- Holds the outer end of a shaft that turns at about 340 rpm on a planting machine.
- Datum: the shaft's axis, x to the rear, z up.
- The shaft end is 19.95 mm and runs in a sintered bush, 24 mm outside and 12 long, which this piece must hold.
- It mounts on the flat face of a 6 mm frame plate, square to the shaft. The plate has two 9 mm holes at x = 22 and 52, z = -87. M8 x 20 bolts come through from the plate's far side.
- A frame beam fills the space ahead of x = 0, from z = -70 downward.
- The shaft can push 400 N along its axis, away from the plate's side.
- Splashed with mud.
- Two per machine, 200 a year.

The frame plate ends below the shaft, so this piece reaches up from two bolts to the bush. A flat plate does that: 12 mm S355, laser cut, with the bush's seat reamed to 24 mm.

The thickness comes from the bush, which is 12 long and so is held over its full length. It also gives the two M8 threads 1.5 diameters. With the threads in the bracket, nobody has to hold nuts on its far side.

The lower part starts at x = 8 and passes the beam with 8 mm to spare. Above the beam, the outline steps forward to surround the bush with about 12 mm of metal.

The end thrust bends the plate about the bolt line: 400 N x 87 mm = 35 N m. Between the edges, less two holes, 44 mm of width are left, with a modulus of 1,056 mm³. That is 33 MPa. Zinc plating protects it without filling the seat much.

CAD program (build123d, mm):

```python
"""Screw bracket, drawn lying flat about the shaft's axis: x is the brief's x, y is the brief's z, and z runs along the shaft."""

from build123d import *

UP, DOWN, BACK, AHEAD, RIGHT, LEFT = (Vector(v) for v in ((0, 0, 1), (0, 0, -1), (1, 0, 0), (-1, 0, 0), (0, 1, 0), (0, -1, 0)))
ON_BASE = (Align.CENTER, Align.CENTER, Align.MIN)
SCREW_END_BOLTS = ((22, -87), (52, -87))


def place(at, z=UP, x=None):
    return Location(Plane(Vector(at), x_dir=x, z_dir=z))


def drill(d, depth, points, way=UP):
    """Holes in the piece that is being built."""
    with Locations(*[place(p, way) for p in points]):
        Cylinder(d / 2, depth, align=ON_BASE, mode=Mode.SUBTRACT)


def outline(points, r=0, inset=0):
    """A polygon with rounded corners."""
    clockwise = sum(a[0] * b[1] - a[1] * b[0] for a, b in zip(points, [*points[1:], points[0]])) < 0
    with BuildSketch() as sketch:
        Polygon(*(points[::-1] if clockwise else points), align=None)
        if r:
            fillet(sketch.vertices(), r)
        if inset:
            offset(amount=-inset)
    return sketch.sketch


def plate(shape, t, holes=None, windows=None):
    """Flat stock; holes: their places by diameter."""
    with BuildPart() as part:
        extrude(shape, t)
        for d, points in (holes or {}).items():
            drill(d, t, points)
        if windows:
            extrude(windows, t, mode=Mode.SUBTRACT)
    return part.part


shape = outline([(8, -102), (68, -102), (68, -70), (24, 24), (-24, 24), (-24, -20), (8, -60)], 8)

result = plate(shape, 12, {24: [(0, 0)], 8: SCREW_END_BOLTS})
```
